Please design the upright for the corners of a small beach rover's frame. It stands between two horizontal crossbars, 20 mm square, whose facing sides are 193 mm apart. Heights below are from its bottom face.

A 20 mm side rail butts against it at 58 mm. On the front pair a 30 mm nose rail butts against the opposite side at 101 mm. On the rear pair a 20 mm crossbar passes along the rail's side at 86 mm. All these are centre heights, and each joint must allow a few millimetres of shift while the frame is squared up.

The nose rail brings the worst load: 150 N from the castor at 192 mm from the post's middle, so about 30 N m of bending. Expect salt spray and wet sand. We build one rover a year with four of these, and one design should serve all corners.

Joints on several sides, all adjustable, call for a slot on every face. I take 20 mm T-slot profile in anodised 6063-T6, which matches the crossbars' width and stands up to salt spray. Slot nuts can then sit at any height, so the same piece serves front and rear and needs no drilling.

The length is the full gap, 193 mm, sawn square at both ends so that the crossbars bear on the end faces.

The section modulus is about 730 mm³, so 30 N m gives 30,000 / 730 = 41 N/mm², well below the roughly 170 N/mm² at which this alloy yields. A 30 mm profile would be stiffer, but it would stand out past the crossbars by 5 mm on each side. At four pieces a year, one saw cut per end is all the work I want in it.

The model, in FreeCAD:

```python
"""Post."""

import FreeCAD as App
import Part
from FreeCAD import Vector

BAR = 20  # slot 6 T-slot profile
SECTION = {BAR: (6.2, 1.8, 11, 3.4, 6.1, 5.8, 4.2, 1.5)}
LOW_Z = 117
TOP_Z = 330
POST = TOP_Z - LOW_Z - BAR


def profile_outline(side):
    """The section's corners."""
    mouth, lip, room, upright, depth, floor, _, _ = SECTION[side]
    h = side / 2
    flank = [(h, mouth / 2), (h - lip, mouth / 2), (h - lip, room / 2), (h - upright, room / 2), (h - depth, floor / 2)]
    face = [(a, -b) for a, b in flank] + flank[::-1] + [(h, h)]
    return [Vector(c * a - s * b, s * a + c * b, 0) for c, s in ((1, 0), (0, 1), (-1, 0), (0, -1)) for a, b in face]


length = POST
side = BAR

points = profile_outline(side)
section = Part.Face(Part.makePolygon(points + points[:1]))
part = section.extrude(Vector(0, 0, length))

corners = [e for e in part.Edges if min(abs(e.CenterOfMass.x), abs(e.CenterOfMass.y)) > side / 2 - 0.1]
part = part.makeFillet(SECTION[side][7], corners)
part = part.cut(Part.makeCylinder(SECTION[side][6] / 2, length))

result = part
Part.show(result)
```
